- Seals a 4 mm steel connector panel against the end of a cast box, to IP54.
- Datum: the centre of the box's opening, which is 156 mm wide and 157 mm high.
- The box's machined face is 191 mm high, and tapers from 189 mm wide at the bottom to 185 mm at the top.
- The panel is 187 × 189 mm with 9 mm corners.
- Four M5 screws at ±86 mm across and ±83 mm up are all that presses the joint.
- When tight, the gap between box and panel is 1.6 mm.
- Grease may reach it from inside. It is reused when the panel is opened.
- 300 needed yearly.

Four screws span up to 172 mm, so the joint is pressed unevenly and wants a soft, fairly thick seal. Rubber sheet of 2 mm, squeezed to 1.6 mm, gives up 20% of its thickness. Solid NBR is too stiff for that here: even a soft grade, free to spread, needs about 0.6 MPa, or 9 N on each millimetre of the band. That would bow the 4 mm panel by about 1 mm between the screws, and there is only 0.4 mm of squeeze to lose, so the joint could open in the middle of its sides and miss IP54. The gasket is therefore closed-cell NBR sponge, which needs about a tenth of that pressure and bows the panel by about 0.1 mm. That leaves about 0.3 mm of squeeze in the middle. A sheet 0.3 mm too thin, as sponge may be, would use that up, so it is ordered 2 to 2.5 mm thick. Sponge can't hold the gap, so the four screw holes are 11.5 mm wide, and each takes a steel washer of 6.4 × 11 × 1.6 mm round its screw. NBR stands grease.

The outline copies the panel. At the top, where the box tapers, the gasket therefore stands out by about 1 mm on each side, which does no harm. Its opening is 157 × 159 mm, a little larger than the box's, so no rubber edge hangs into the cable way.

That leaves a band 15 mm wide. The 11.5 mm screw holes sit in its corners, and leave 1.75 mm at the outer edge and 5.5 mm toward the opening, where it seals. The ring is cut in one piece by a plotter's knife, so there is no joint to leak, and no die has to be paid for at this volume. A laser won't do: much NBR sponge is blended with PVC, which gives off hydrogen chloride when burnt.

The model, in CadQuery:

```python
"""Panel gasket."""

import cadquery as cq


def corners(a, b):
    return [(-a, -b), (a, -b), (a, b), (-a, b)]


BOX_HALF = 95
BOX_BOTTOM = 12
BOX_TOP = 203
RUBBER = 2
PANEL = (2 * BOX_HALF - 3, BOX_TOP - BOX_BOTTOM - 2)
PANEL_SCREWS = corners(86, 83)
size = PANEL
corner = 9
thickness = RUBBER  # closed-cell NBR sponge
screws = PANEL_SCREWS
hole = 11.5  # takes a steel washer of 6.4 x 11 x 1.6 round the screw, which holds the gap
opening = (PANEL[0] - 30, PANEL[1] - 30)

window = cq.Workplane("XY").rect(*opening).extrude(thickness).edges("|Z").fillet(8)

cover = (
    cq.Workplane("XY")
    .rect(*size)
    .extrude(thickness)
    .edges("|Z")
    .fillet(corner)
    .faces(">Z")
    .workplane(origin=(0, 0, thickness))
    .pushPoints(screws)
    .hole(hole)
    .cut(window)
)

result = cover
```
